- Job: lets a bolt clamp a vacuum chamber's foot down through a hollow frame beam without denting the beam.
- Beam: square steel tube, 50 × 50, wall 3. The bolt passes upright through its middle, where both walls are drilled 20.2 to take this part.
- Bolt: M10, put in from below, with a washer 20 across and 2 thick.
- Above the beam: a solid steel pad with an 11 hole, then the foot.
- Load: up to 25 kN of bolt tension, held for years.
- Surroundings: indoors, inside a painted steel cabinet.
- Quantity: 100 a year.

The 25 kN has to pass from washer to pad without bending the beam's 3 mm walls, so this part is a plain steel column round the bolt. Its length is 50, equal to the beam, so both ends finish flush and carry the load.

The bore is 11, the normal clearance for M10. The outside is 20, the same as the washer, which therefore covers the whole end face. That leaves a wall of 4.5 and an area of π/4 × (20² − 11²) = 219 mm². Stress is 25,000 / 219 = 114 MPa, about half the yield of S235.

I saw it from thick-walled tube. S235 welds readily into the beam and takes the cabinet's paint. There are no shoulders or threads, so the saw cut is the only dimension to hold.

The model, in build123d:

```python
"""Crush sleeve."""

from build123d import *

X, Y, Z = Vector(1, 0, 0), Vector(0, 1, 0), Vector(0, 0, 1)
ORIGIN = (0, 0, 0)
CLEAR = {3: 3.4, 4: 4.5, 5: 5.5, 6: 6.6, 8: 9, 10: 11}
TUBE = 50
CRUSH_D = 20


def at(origin, up=Z, along=None):
    """A place: the piece's z points along up, and its x along along."""
    return Location(Plane(origin, x_dir=along or (Y if abs(up.X) > 0.9 else X), z_dir=up))


def outline(points):
    """A polygon; a third number chamfers that corner."""
    with BuildSketch() as section:
        with BuildLine():
            Polyline(*(p[:2] for p in points), close=True)
        make_face()
        for x, y, *edge in points:
            if edge:
                chamfer(section.vertices().sort_by_distance((x, y))[0], *edge)
    return section.sketch


def turn(profile, start=ORIGIN, way=Z, mode=Mode.ADD):
    """Revolves a closed profile of (diameter, height) pairs; a third number chamfers that corner."""
    revolve(at(start, way) * (Plane.XZ * outline([(d / 2, *rest) for d, *rest in profile])), Axis(start, way), mode=mode)


def turned(profile):
    with BuildPart() as piece:
        turn(profile)
    return piece.part


def sleeve(outside, bore, length, *edge):
    return turned([(bore, 0), (outside, 0), (outside, length, *edge), (bore, length, *edge)])


result = sleeve(CRUSH_D, CLEAR[10], TUBE)
```
